The fixed body of a 150 N m robot joint holds gear, motor, brake and, on a side port, the next link. Datum: where the axes cross; z toward the cover, x out of the port; mm.

- Gear: 110 H7 bore, mouth z -59.2, seat z -20; twelve M4 screws on a 102 circle, reaching 8 past the seat.
- Gear mouth: PTFE slide ring for the seal, 116 across, pressed 2.7 into the bore.
- Shaft seal 40 × 7 from z -35.55; bearing 37 × 7 ending at z -18.5, with snap ring.
- Stator: 85 diameter, from z -10.
- Electronics plate: 110 pilot, seat z 12; M3 at radius 50.5, at 30, 150, 270, 330°.
- Brake pin: 6 diameter, radius 47.5, 90°, floor z -7.5.
- Cover: 116 rim, sloping 22° through z 37, highest over the port.
- Port: twelve face teeth at x 72.3, one 3° wider, which lies from +z 18° toward +y; rim 96, neck 90, bore 85; 30° flanks; 30° vee 2.2 behind; shoulder 115 across, 5.5 behind the teeth, where the clamp's rubber band seals; wires inside.

Bending 150 N m at either end. IP54. 12,000 a year.

At 12,000 a year a die pays, so I cast it in A380 and machine only seats, port rim, teeth and threads, with up to 1 mm left for the cutter. The seal's seat is cut about 2 mm deep and the port's neck nearly 4 mm, past the dense skin, so the casting drawing must limit pores at both. Straight cores from the gear end, the cover end and the port form all the rooms.

A 116 mm barrel leaves 3 mm round the 110 mm bores. Between gear and motor stands a bulkhead with a hub for seal and bearing. Behind the gear seat, twelve ribs 7 mm wide take M4 threads 9.5 mm deep. The pockets between them keep the casting from growing thick, and one rib swells to a boss round the brake pin. Four pockets round the port do the same there.

The port's neck is the thinnest ring in the load path, at 2.5 mm. Its section modulus is about 14,600 mm³, so 150 N m gives a nominal 10 MPa. A window of about 26 × 22 mm lets the wires through from port to barrel. The outside is powder coated, with the seats masked.

The part in build123d (millimetres):

```python
"""Large housing."""

from functools import cache
from math import comb, cos, hypot, radians, sin, sqrt, tan
from types import SimpleNamespace
from build123d import *

class Sizes(SimpleNamespace):
    """A table of named sizes that several pieces share."""
    __hash__ = object.__hash__


SHOULDER_OFFSET = 137.8
WRIST_1_OFFSET = 126.7
WRIST_2_OFFSET = 99.7
LEAD_IN = 0.4
SNUG = 0.01
STOCK = 0.6  # left on a die casting for the cutter
DRAFT = 1
PITCH = {2: 0.4, 2.5: 0.45, 3: 0.5, 4: 0.7, 5: 0.8, 6: 1}
TEETH = 12
ODD_TOOTH = 3  # degrees by which one tooth and one gap are wider, so that two rims mesh in one position only
FLANK = 30  # of teeth and vee, from the plane of the rim
BIG = Sizes(name="Large", skin=57.5, half=5.5,
            bore=42.5, neck=45, rim=48, land=2.2, tip=0.6, root=0.9, clamp=56.7, screw=4, screw_length=16, screw_r=52.5, seat=6, well_d=8)
LITTLE = Sizes(name="Small", skin=37.5, half=3.5,
               bore=26.5, neck=28, rim=29.6, land=1.4, tip=0.4, root=0.6, clamp=36.7, screw=2.5, screw_length=12, screw_r=33.6, seat=6, well_d=5.2)
RIM_SLOPE = 22
SLIDE_FACE = 0.8
SHIM = 0.3  # thickness of the shim on the brake's disc spring
WAVE = 1.4  # working height of the spring that preloads the input bearings
PIN_HEAD = 2.5
PIN_ANGLE = 90
SPRING_FITTED = 4.5
PLATE, PLATE_OVER_PIN, BOARD, BOARD_POST = 2.5, 11, 1.6, 10
READER_PAD = 0.5
RING, READ_GAP = 2, 0.5  # encoder rings
READER = (11, 17, 2.5)
LARGE = Sizes(
    name="Large", coupling=BIG, torque=150, barrel=58, end=-60, rim=37, top=66, blend=9,
    crown=[(0, 0, 0, 22), (0.5, 1.7, 0.9, 11), (0.85, 5, 2.4, 3), (1, 12.5, 4.5, 0)],  # share of the cap's height, inset, shift toward the port, slope
    cap_screws=[(46, 52), (42, 180), (46, 308)], cap_rib=False,
    bore=55, gear_face=-52, spline=10, race_face=-42, brim=3, shoulder=-20, land=44,  # gear unit, size 25
    flex=30.7, spline_r=42.5, race=44.8, roller=3, gear_circle=51, output_circle=38.5,
    screw=4, gear_screws=12, gear_screw=30, output_screws=16, output_screw=30,
    spline_ring=(66, 1.5), brim_ring=(91, 1.5),  # O-rings: bore and cord
    floor=-59, boss=22, boss_end=-70,  # output flange
    bearing=(25, 37, 7), bearing_name="6805", bearing_split=28.8, snap=(38.2, 1.5, 2.3), seal=(30, 40, 7), cam_d=28, hub=23.5, lip=-18.5, bulkhead=-16,
    stator=42.5, air_gap=31.5, rotor_bore=25.5, stack=(-10, 13), winding=5.5, stack_rim=2.2, sleeve=46.5, deck=12,  # motor 85 x 23
    shaft_bore_d=21, star_seat_d=30, washer=(50, 1.2, 2.2), cone=0.4, shim_d=42, friction_d=38, friction=1, circlip=(28.6, 1.5, 3.5, 5), encoder=25,
    star_z=20.6, star_thick=1.2, spoke=[(22.5, 4.7, 8.5), (40, 2.3, 20), (46, 1, 0.8)], star_ring=(20.6, 14),  # corners of half a spoke, and between two spokes, with their radii
    tube_d=20, tube_bore_d=16, tube_bearing=(20, 27, 4), tube_bearing_name="6704", nut=(19, 1, 22, 3),
    rib=7, pin_boss_d=10, pin_r=47.5, pin_d=6, pin_top=19.5, pin_length=20, legs=[(50.5, angle) for angle in (30, 150, 270, 330)], plate_screw=30, cap_post=15,
    plate=53.5, board=49, board_shift=2, notch=38, relief=45, relief_d=14, bundle=2.3,
    leads_z=15.1, leads_angle=232, solenoid_leads=315, reader_angle=122, window=(26, 22))
SMALL = Sizes(
    name="Small", coupling=LITTLE, torque=28, barrel=38, end=-43.2, rim=24.5, top=58, blend=5.5,
    crown=[(0, 0, 0, 22), (0.45, 0.6, 0.1, 10), (0.78, 1.5, 0.2, 2.5), (0.94, 3.8, 0.3, 0.5), (1, 9, 0.5, 0)],
    cap_screws=[(28, 58), (28, 180), (28, 302)], cap_rib=True,
    bore=35, gear_face=-37, spline=6, race_face=-30, brim=2, shoulder=-15.5, land=27.5,  # gear unit, size 14
    flex=17.3, spline_r=25, race=27, roller=2, gear_circle=32, output_circle=22,
    screw=3, gear_screws=8, gear_screw=20, output_screws=8, output_screw=20,
    spline_ring=(37, 0.8), brim_ring=(57, 0.8),
    floor=-42, boss=16, boss_end=-50,  # output flange
    bearing=(17, 26, 5), bearing_name="6803", bearing_split=19.9, snap=(27, 1, 1.75), seal=(22, 28, 4), cam_d=20, hub=16.2, lip=-14.5, bulkhead=-12.5,
    stator=25, air_gap=17.5, rotor_bore=13, stack=(-7.5, 6.5), winding=4, stack_rim=1.6, sleeve=28, deck=6.5,  # motor 50 x 14
    shaft_bore_d=13, star_seat_d=22, washer=(30, 0.6, 1.2), cone=0.3, shim_d=30, friction_d=28, friction=0.5, circlip=(21, 1.2, 2.8, 4.2), encoder=16,
    star_z=12, star_thick=0.8, spoke=[(15.5, 2.3, 4), (23.5, 1.3, 12), (27, 0.7, 0.5)], star_ring=(15.5, 12),
    tube_d=12, tube_bore_d=9, tube_bearing=(12, 18, 4), tube_bearing_name="6701", nut=(11, 0.5, 14, 2),
    rib=6, pin_boss_d=7.4, pin_r=29, pin_d=4, pin_top=10.5, pin_length=10, legs=[(31.5, angle) for angle in (45, 135, 270)], plate_screw=25, cap_post=18,
    plate=34.3, board=33, board_shift=0, notch=26.5, relief=28.5, relief_d=10, bundle=1.8,
    leads_z=7.8, leads_angle=243, solenoid_leads=260, reader_angle=157, window=(18, 16))
for size in (LARGE, SMALL):
    size.star = size.spoke[-1][0]
    size.plate_z = size.pin_top + PLATE_OVER_PIN
    size.board_z = size.plate_z + PLATE + BOARD_POST
    size.cap_boss_z = size.board_z + BOARD + size.cap_post
    size.motor_ring_z = size.plate_z - READER_PAD - READER[2] - READ_GAP - RING
    size.motor_ring_bore = size.star_seat_d / 2 - 0.5
    size.output_ring_z = size.plate_z + PLATE + READER_PAD + READER[2] + READ_GAP
    size.pin_floor = size.pin_top - PIN_HEAD - size.pin_length - SPRING_FITTED
    size.teeth_z = size.end - size.coupling.half
    size.front_bearing_z = size.gear_face - 0.5 - size.bearing[2]
    size.wave_z = size.front_bearing_z - WAVE
    size.shim_z = size.star_z - size.friction - SHIM
    size.washer_z = size.shim_z - size.washer[1] - size.cone
    size.circlip_z = size.star_z + size.star_thick + size.friction
    size.mouth = size.end + SLIDE_FACE
    size.rear_bearing_z = size.lip - size.bearing[2]
    size.snap_z = size.rear_bearing_z - size.snap[1] - 0.05
    size.hub_end = size.snap_z - size.snap[1] - size.seal[2]
    size.tube_top = size.output_ring_z + RING + size.nut[3]
    size.plate_thread = size.plate_screw - (size.plate_z + PLATE - size.deck) + 1
    size.gear_thread = size.gear_screw - (size.shoulder - size.race_face) + 1.5
MAIN = Sizes(name="Large housing", module=LARGE, lift=0, port=SHOULDER_OFFSET + LARGE.teeth_z)
WRIST_3 = Sizes(name="Third wrist housing", module=SMALL, lift=0, port=WRIST_2_OFFSET + SMALL.teeth_z)
WRIST_1 = Sizes(name="First wrist housing", module=SMALL, lift=15, port=WRIST_3.port)
WRIST_2 = Sizes(name="Second wrist housing", module=SMALL, lift=0, port=WRIST_1_OFFSET + SMALL.teeth_z - WRIST_1.lift)
MAIN.pocket, WRIST_1.pocket, WRIST_2.pocket, WRIST_3.pocket = (38, 1.5), (28, 1.5), (35, 1.1), (28, 1.5)  # cored out round the port: depth, and skin left at the mouth
LARGE.sockets = {"port": ("Micro-Fit 2x2", (18, 22), 230), "centre": ("Micro-Fit 2x2", (-33.5, 0), 270), "motor": ("MR30", (7, -34), 90),
                 "brake": ("JST SH 2", (15, 38), 0), "motor encoder": ("JST SH 4", (-28, -16), 117), "output encoder": ("JST SH 6", (-17, 28), 32),
                 "wrists": ("Nano-Fit 2x2 angled", (0, 33), 270), "port bus": ("JST GH 2", (41, 16), 0), "centre bus": ("JST GH 2", (11, 8), 0)}
SMALL.sockets = {"port": ("DF11 2x2", (16, 0), 270), "centre": ("DF11 2x3", (-12, 0), 0), "motor": ("JST VH 3", (-3, -14), 90),
                 "brake": ("JST SH 2", (-11, 21), 0), "motor encoder": ("JST SH 4", (-20, -11), 117), "output encoder": ("JST SH 6", (-19, 14), 57),
                 "port bus": ("JST GH 2", (28, 11), 110), "centre bus": ("JST GH 2", (-11, 5.5), 0)}
LARGE.outlet, SMALL.outlet = "wrists", "centre"
UP = (Align.CENTER, Align.CENTER, Align.MIN)
DOWN = (Align.CENTER, Align.CENTER, Align.MAX)
FLIP = Rot(180, 0, 0)


def polar(r, angle, z=0):
    return (r * cos(radians(angle)), r * sin(radians(angle)), z)


def lean(height, angle=DRAFT):
    return height * tan(radians(angle))


def outline(points, plane=Plane.XZ):
    """A closed polygon. On Plane.XZ it is a half section (r, z) to revolve."""
    return plane * Face(Wire.make_polygon([(*p[:2], 0) for p in points]))


def broken(points):
    """A half section whose corners (r, z, c) are chamfered by c."""
    done = []
    for before, p, after in zip(points[-1:] + points[:-1], points, points[1:] + points[:1]):
        if len(p) == 2:
            done.append(p)
            continue
        for q in (before, after):
            share = p[2] / hypot(q[0] - p[0], q[1] - p[1])
            done.append((p[0] + (q[0] - p[0]) * share, p[1] + (q[1] - p[1]) * share))
    return done


def ring_section(inner, outer, low, high, edge=0):
    return broken([(*p, edge) if edge else p for p in ((inner, low), (outer, low), (outer, high), (inner, high))])


def turned(section):
    with BuildPart() as piece:
        revolve(outline(section), Axis.Z)
    return piece.part


def vee_rim(c, z=0, way=1):
    """Half section of a coupling's rim, from its bore to its shoulder. The teeth lie at z and look along way."""
    heel = c.land + lean(c.rim - c.neck, FLANK)
    return [(r, z + way * h) for r, h in ((c.bore, c.tip), (c.rim, c.tip), (c.rim, -c.land), (c.neck, -heel), (c.neck, -c.half))]


def gap_spans():
    """Middle and width of each tooth gap, in degrees."""
    widths = [180 / TEETH + more for more in (ODD_TOOTH, *[0] * (TEETH - 2), -ODD_TOOTH)]
    return [(360 * k / TEETH + width / 2, width) for k, width in enumerate(widths)]


def gap_corners(width, z, inner, outer):
    """Corners of one tooth gap along x at height z. Its flanks are radial at z = 0, so that two like rims mesh."""
    half, inset = radians(width / 2), lean(-z, 90 - FLANK)
    side = [(r * cos(half) + inset * sin(half), r * sin(half) - inset * cos(half)) for r in (inner, outer)]
    return side + [(x, -y) for x, y in side[::-1]]


@cache
def tooth_gaps(c):
    with BuildPart() as gaps:
        for middle, width in gap_spans():
            loft([outline(gap_corners(width, z, c.bore - 1, c.rim + 1), Plane.XY.offset(z).rotated((0, 0, middle))) for z in (-c.root, c.tip + 0.2)], ruled=True)
    return gaps.part


@cache
def tapped(d, depth):
    """A blind thread down from z = 0, with the tap drill's run-out and point."""
    core, end = (d - PITCH[d]) / 2, depth + 1.6 * PITCH[d]
    return turned([(0, 0), (d / 2, 0), (d / 2, -depth), (core, -depth), (core, -end), (0, -end - lean(core, 20))])


def port_plane(h):
    return Plane((h.port, 0, h.lift), x_dir=(0, 0, 1), z_dir=(1, 0, 0))


def sloped(z, slope=RIM_SLOPE, x=0):
    return Plane((x, 0, z), x_dir=(cos(radians(slope)), 0, sin(radians(slope))), z_dir=(-sin(radians(slope)), 0, cos(radians(slope))))


def port_neck(j, length):
    """The side port's skin: round at its end, it flows into the barrel along a saddle."""
    r, sunk, rows = j.coupling.skin, j.barrel - 0.25, []
    for k in range(48):
        across, up, _ = polar(1, 90 + 7.5 * k)
        corner = sqrt(j.barrel ** 2 - (r * across) ** 2)
        foot = r + min(2 + j.blend * across ** 2, 0.55 * (sunk / max(abs(across), 0.01) - r))
        poles = [(length, r), ((length + 2 * corner) / 3, r), (corner, r), (sqrt(sunk ** 2 - (foot * across) ** 2), foot)]
        curve = [[sum(comb(3, i) * t ** i * (1 - t) ** (3 - i) * p[n] for i, p in enumerate(poles)) for n in (0, 1)] for t in (0, 0.2, 0.4, 0.6, 0.8, 1)]
        rows.append([Vector(x, out * across, out * up) for x, out in curve + [(0, 0.8 * r)]])
    hoops = [Wire([Edge.make_spline(list(hoop), periodic=True, parameters=list(range(49)))]) for hoop in zip(*rows)]
    return Solid(Shell([Face(hoops[0]), *Shell.make_loft(hoops[:-1]).faces(), *Shell.make_loft(hoops[-2:], ruled=True).faces(), Face(hoops[-1])]))


def port_stub(h):
    """The cast stub that the port's rim is turned from."""
    c = h.module.coupling
    return port_plane(h) * turned([(0, -c.half), (c.rim + STOCK + 0.2, -c.half), (c.rim + STOCK - 0.1, c.tip + STOCK), (0, c.tip + STOCK)])


@cache
def housing_skin(h):
    """Barrel and port as one solid."""
    j, c = h.module, h.module.coupling
    with BuildPart() as skin:
        with Locations(Location((0, 0, j.mouth - STOCK), (0, 0, 180))):
            Cylinder(j.barrel, 3 * j.barrel + h.lift, align=UP)
        with Locations((0, 0, h.lift)):
            add(port_neck(j, h.port - c.half))
        split(bisect_by=sloped(j.rim + h.lift), keep=Keep.BOTTOM)
        add(port_stub(h))
    return skin.part


@cache
def gear_core(j):
    """The room that the die leaves for the gear, round the bearing hub."""
    mouth, seat, hub_end = j.mouth - STOCK, j.shoulder - STOCK, j.hub_end - STOCK
    wall, bearing, lip = j.bore - 0.3, j.bearing[1] / 2 - STOCK, j.bearing[1] / 2 - 1.5 - STOCK
    return turned([(0, mouth), (wall, mouth), (wall - lean(seat - mouth), seat), (j.land + 0.5, seat), (j.land - 0.6, j.shoulder + 0.5),
                   (j.hub + 0.4, j.shoulder + 0.5), (j.hub, hub_end), (bearing, hub_end), (bearing - 0.4, j.lip - STOCK),
                   (lip, j.lip - STOCK), (lip - 0.2, j.bulkhead), (0, j.bulkhead)])


def motor_room(j):
    """The room for stator, brake and encoders, down to the bulkhead."""
    wall, seat, coils, deck = j.bore - 0.4, j.stator - 0.3, j.stator - j.stack_rim + 0.6, j.deck + STOCK
    return turned([(0, j.bulkhead), (coils - 1, j.bulkhead), (coils - 0.2, j.bulkhead + 0.8), (coils, j.stack[0] + STOCK),
                   (seat - lean(j.deck - j.stack[0], 1.5), j.stack[0] + STOCK), (seat, deck), (wall, deck), (wall + lean(90), deck + 90), (0, deck + 90)])


def kidney(inner, outer, span, rib, corner):
    """A pocket between two ribs that stand span degrees apart."""
    with BuildSketch() as pocket:
        Circle(outer)
        Circle(inner, mode=Mode.SUBTRACT)
        with Locations((-rib / 2 / sin(radians(span / 2)), 0)):
            Polygon((0, 0), polar(3 * outer, 180 - span / 2)[:2], polar(3 * outer, 180 + span / 2)[:2], align=None, mode=Mode.INTERSECT)
        fillet(pocket.vertices(), corner)
    return Rot(0, 0, 180) * pocket.face()


def cored_pocket(inner, outer, span, rib, depth, draft=1.5):
    slim = lean(depth, draft)
    corner = 0.35 * (outer - inner)
    with BuildPart() as pocket:
        loft([kidney(inner, outer, span, rib, corner), Pos(0, 0, -depth) * kidney(inner + slim, outer - slim, span, rib + 2 * slim, corner - slim)], ruled=True)
    return pocket.part


@cache
def motor_core(j):
    """The motor's room, and the pockets between the ribs that carry the gear screws. One rib swells to a boss round the brake pin."""
    span, top = 360 / j.gear_screws, j.deck + STOCK
    boss, lead, lead_depth = j.pin_boss_d / 2, j.pin_d / 2 - 0.3, j.deck - j.pin_floor
    with BuildPart() as core:
        with Locations((0, 0, top)), PolarLocations(0, j.gear_screws, start_angle=span / 2):
            add(cored_pocket(j.sleeve, j.bore - 0.9, span, j.rib, top - j.bulkhead))
        with Locations(polar(j.pin_r, PIN_ANGLE, top)):
            Cone(boss + lean(top - j.bulkhead), boss, top - j.bulkhead, align=DOWN, mode=Mode.SUBTRACT)
            Cone(lead - lean(lead_depth, 1.5), lead, lead_depth, align=DOWN)
        add(motor_room(j))
    return core.part


@cache
def port_core(h):
    """The port's bore, the pockets round its rim, and the wires' window into the barrel."""
    j, c = h.module, h.module.coupling
    mouth = port_plane(h).offset(c.tip + STOCK)
    with BuildPart() as core:
        with Locations(mouth.location):
            Cone(c.bore - lean(h.port), c.bore, h.port, align=DOWN)
        with Locations(port_plane(h).offset(-c.half).location), PolarLocations(0, 4):
            add(cored_pocket(c.rim + 0.85, c.skin - h.pocket[1], 90, 2, h.pocket[0], DRAFT))
        Cylinder(j.barrel + 0.5, 4 * j.barrel, rotation=(0, 0, 180), mode=Mode.SUBTRACT)
        with BuildSketch(Plane.YZ.offset(j.barrel + 2)):
            with Locations((0, j.deck + STOCK + 0.5 + j.window[1] / 2)):
                RectangleRounded(*j.window, 5)
        extrude(amount=-10, taper=2)
        add(motor_room(j), mode=Mode.SUBTRACT)
    return core.part


@cache
def housing_casting(h):
    with BuildPart() as casting:
        add(housing_skin(h))
        for core in (gear_core(h.module), motor_core(h.module), port_core(h)):
            add(core, mode=Mode.SUBTRACT)
    return casting.part


def gear_seat(j):
    """The turned line from the barrel's mouth to the land under the flexspline's brim."""
    return [(j.bore + LEAD_IN, j.mouth), (j.bore, j.mouth + LEAD_IN), (j.bore, j.shoulder), (j.land - 0.5, j.shoulder)]


def hub_seats(j):
    """The turned line through the seats of lip seal and rear bearing."""
    seal, bearing, step = j.seal[1] / 2, (j.bearing[1] - SNUG) / 2, j.hub_end + j.seal[2]
    return [(seal + LEAD_IN, j.hub_end), (seal, j.hub_end + LEAD_IN), (seal, step), (bearing + LEAD_IN, step), (bearing, step + LEAD_IN),
            (bearing, j.lip), (bearing - 1.5, j.lip), (bearing - 1.5, j.bulkhead + 1)]


h = MAIN

j, c = h.module, h.module.coupling
with BuildPart() as housing:
    add(housing_casting(h))
    below = j.mouth - 2
    revolve(outline([(j.barrel + 1, below), (j.barrel + 1, j.mouth), *gear_seat(j), (j.land - 0.5, j.hub_end), *hub_seats(j), (0, j.bulkhead + 1), (0, below)]),
            Axis.Z, mode=Mode.SUBTRACT)
    revolve(outline(ring_section(0, j.snap[0] / 2, j.snap_z, j.rear_bearing_z + 0.05)), Axis.Z, mode=Mode.SUBTRACT)
    revolve(outline([(0, j.stack[0]), (j.stator, j.stack[0]), (j.stator, j.deck - LEAD_IN), (j.stator + LEAD_IN, j.deck),
                     (j.bore, j.deck), (j.bore, j.board_z), (0, j.board_z)]), Axis.Z, mode=Mode.SUBTRACT)
    with Locations(port_plane(h).location):
        add(turned([(0, c.tip), *vee_rim(c)[1:], (c.rim + 1, -c.half), (c.rim + 1, 3), (0, 3)]), mode=Mode.SUBTRACT)
        add(tooth_gaps(c), mode=Mode.SUBTRACT)
    with Locations(Pos(0, 0, j.shoulder) * FLIP), PolarLocations(j.gear_circle, j.gear_screws):
        add(tapped(j.screw, j.gear_thread), mode=Mode.SUBTRACT)
    with Locations(*[polar(*leg, j.deck) for leg in j.legs]):
        add(tapped(3, j.plate_thread), mode=Mode.SUBTRACT)
    with Locations(polar(j.pin_r, PIN_ANGLE, j.deck)):
        Cylinder(j.pin_d / 2, j.deck - j.pin_floor, align=DOWN, mode=Mode.SUBTRACT)

result = housing.part
```
